- Holds the two halves of a pool robot's dirt canister together at the top. The owner opens it with wet fingers at every emptying; it must close by itself when the halves are pushed together.
- Datum: a 3.2 hole in the front half's flat pad; rearward and up are positive, in mm.
- Pad: 24 wide, from −14 to +18, 2.8 thick at the hole, reachable from below.
- Rear half: a tooth 7 wide that stands 1.6 above the pad's level. Its ramp rises rearward from +28 to +30, and its upright rear face is at +32.
- Load: lifted brimful, 100 mm of water pushes the halves apart with 11 N; a third of that, 4 N, comes here.
- Chlorinated or salt water. 20,000 a year.

Opening at every emptying asks for a spring that does not tire, so knob and strap are one acetal moulding.

- The strap is 16 mm wide and 1.6 mm thick. A window in it drops over the tooth, and the window's rear edge bears on the upright face. The 4 N pulls along the strap and cannot lift it.
- To clear the tooth the strap rises 1.6 mm over 20 mm of free length. The strain is 1.5 × 1.6 × 1.6 / 20² = 1%, and the force about 9 N. On closing, the tooth's ramp does the lifting.
- The strap runs 9 mm past the window as a finger tab.
- The knob, 24 mm across and 9 mm high, gives the thumb a hold, with three low ribs for wet skin. It is hollow, for even walls.
- One 2.9 mm screw comes up through the pad into a central boss, so no head shows on top.
- On a flat pad only that screw's grip would keep the knob from turning. The window has 0.8 mm of play on each side of the tooth, which a turn of 1.4° would use up at 32 mm from the screw; the strap would then ride on the tooth and not close. So the front half's designer is asked for two lugs on the pad, which must be there before this is made: 1.5 mm high and 2 mm thick, one on each side of the strap from +13 to +18, each 0.1 mm clear of it.
- The screw has 0.15 mm of slack in its hole, so between the lugs the window can still stray 0.1 + 0.25 × 14 / 18 = 0.3 mm at the tooth. That leaves 0.5 mm for a rear half that sits to one side; a window with 0.4 mm of play would leave 0.1 mm.

Everything draws straight up and down, in a two-plate mould.

The model, in CadQuery:

```python
"""Canister catch. A ribbed knob with a springy strap, whose window drops over the tooth on the rear half.

y runs rearward and z up; the pad's hole is at y = 28, and the pad's top at z = 0.
The pad still needs two lugs, beside the strap from y = 41 to 46, to keep the catch from turning."""

import math
import cadquery as cq

THIN = 2
DRAFT = 0.6
SMALL_PILOT = 2.3
SMALL_BOSS = 6.4
CATCH_Y = 28
CATCH_D = 24
CATCH_H = 9
STRAP_W, STRAP_T, STRAP_END, TOOTH_Y, TOOTH_W = 16, 1.6, 69, (52, 60), 7


def slope(length, angle=DRAFT):
    return abs(length) * math.tan(math.radians(angle))


def turned(profile):
    """An outline of (radius, height) revolved about the knob's axis."""
    return cq.Workplane("XZ", origin=(0, CATCH_Y, 0)).polyline(profile).close().revolve(360, (0, 0), (0, 1))


def block(x0, x1, y0, y1, z0, z1):
    return cq.Workplane("XY", origin=(x0, y0, z0)).box(x1 - x0, y1 - y0, z1 - z0, centered=False)


knob = turned([(0, 0), (CATCH_D / 2, 0), (CATCH_D / 2 - slope(CATCH_H, 4), CATCH_H), (0, CATCH_H)])
catch = knob.edges(">Z").fillet(2)

strap = block(-STRAP_W / 2, STRAP_W / 2, CATCH_Y + 3, STRAP_END, 0, STRAP_T).edges("|Z").fillet(3)
catch = catch.union(strap)

for y, half in ((-4.5, 6), (0, 8), (4.5, 6)):
    rib = block(-half, half, CATCH_Y + y - 0.8, CATCH_Y + y + 0.8, CATCH_H, CATCH_H + 0.8)
    catch = catch.union(rib.edges("|Z").fillet(0.7))

# the hollow around the screw boss
depth = CATCH_H - THIN
hollow = turned([
    (SMALL_BOSS / 2 - slope(CATCH_H), 0),
    (CATCH_D / 2 - 2, 0),
    (CATCH_D / 2 - 2 - slope(depth, 4), depth),
    (SMALL_BOSS / 2 - slope(THIN), depth),
])

# the pilot hole, with a lead-in chamfer
lead = 0.4
pilot = turned([
    (0, 0),
    (SMALL_PILOT / 2 + lead, 0),
    (SMALL_PILOT / 2, lead),
    (SMALL_PILOT / 2, CATCH_H - 1.3),
    (0, CATCH_H - 1.3),
])

# the window for the tooth
window = block(-TOOTH_W / 2 - 0.8, TOOTH_W / 2 + 0.8, TOOTH_Y[0], TOOTH_Y[1] + 0.05, 0, STRAP_T)

result = catch.cut(hollow).cut(pilot).cut(window)
```
